An emergency stop button on the corner of a cargo carrier needs a mounting that also shields it from gateposts and swinging loads, yet lets a gloved hand strike it. The button has a 16 mm thread, a ring nut 20 mm across behind, and a 29 mm head that stands 21 mm above the face it is mounted on. The mounting lies on an upright post 30 mm wide, which has a 21 mm hole for the button and two M4 threads 22 mm above and below its centre; 300 a year are needed, and people must find the button at a glance.

I make mounting and guard from one strip of S235, 2 mm thick and 28 mm wide, so that it stays within the post. It is laser cut and its two ends are bent up as wings.

The wings stand 24 mm from the post. The head reaches 2 + 21 = 23 mm, so a flat object meets the steel first. They sit above and below the button, 72 mm apart, which leaves over 20 mm between head and wing. Both sides are open, and a hand can come in from left or right.

The 16.2 mm centre hole takes the button, whose nut clamps it to this plate and then disappears into the post's hole. Two 4.5 mm holes, 44 mm apart, take the M4 screws, and their heads stay clear of the button's head for a key. The wing tips are rounded to 8 mm, and the plate is coated yellow to set off the button.

CAD program (CadQuery, mm):

```python
"""Stop plate. Its two wings take a knock before the button's head does, and leave the sides open for a hand.

Drawn lying down: z = 0 lies on the post's face, +Z points away from the post, and X runs up and down it."""

import cadquery as cq

CLEARANCE_HOLE = {3: 3.4, 4: 4.5, 5: 5.5, 6: 6.6, 8: 9, 10: 11}
LUG_R = 8
STOP_D = 16
STOP_PLATE_W = 28
STOP_PLATE_T = 2
STOP_WING_GAP = 72
STOP_WING_H = 24
STOP_SCREW = 4
STOP_GRID = 44


def bent_tray(span, t, h, w):
    """A sheet with a wing bent up at each end, with an inside radius of one thickness."""
    outside = (
        cq.Workplane("XY")
        .box(span + 2 * t, w, h, centered=(True, True, False))
        .edges("|Y and <Z")
        .fillet(2 * t)
    )
    inside = (
        cq.Workplane("XY", origin=(0, 0, t))
        .box(span, w, h, centered=(True, True, False))
        .edges("|Y and <Z")
        .fillet(t)
    )
    return outside.cut(inside)


plate = (
    bent_tray(STOP_WING_GAP, STOP_PLATE_T, STOP_WING_H, STOP_PLATE_W)
    .edges("|X")
    .edges(">Z")
    .fillet(LUG_R)
    .faces("<Z")
    .workplane(origin=(0, 0, 0))
    .hole(STOP_D + 0.2)
    .rarray(STOP_GRID, 1, 2, 1)
    .hole(CLEARANCE_HOLE[STOP_SCREW])
)

result = plate
```
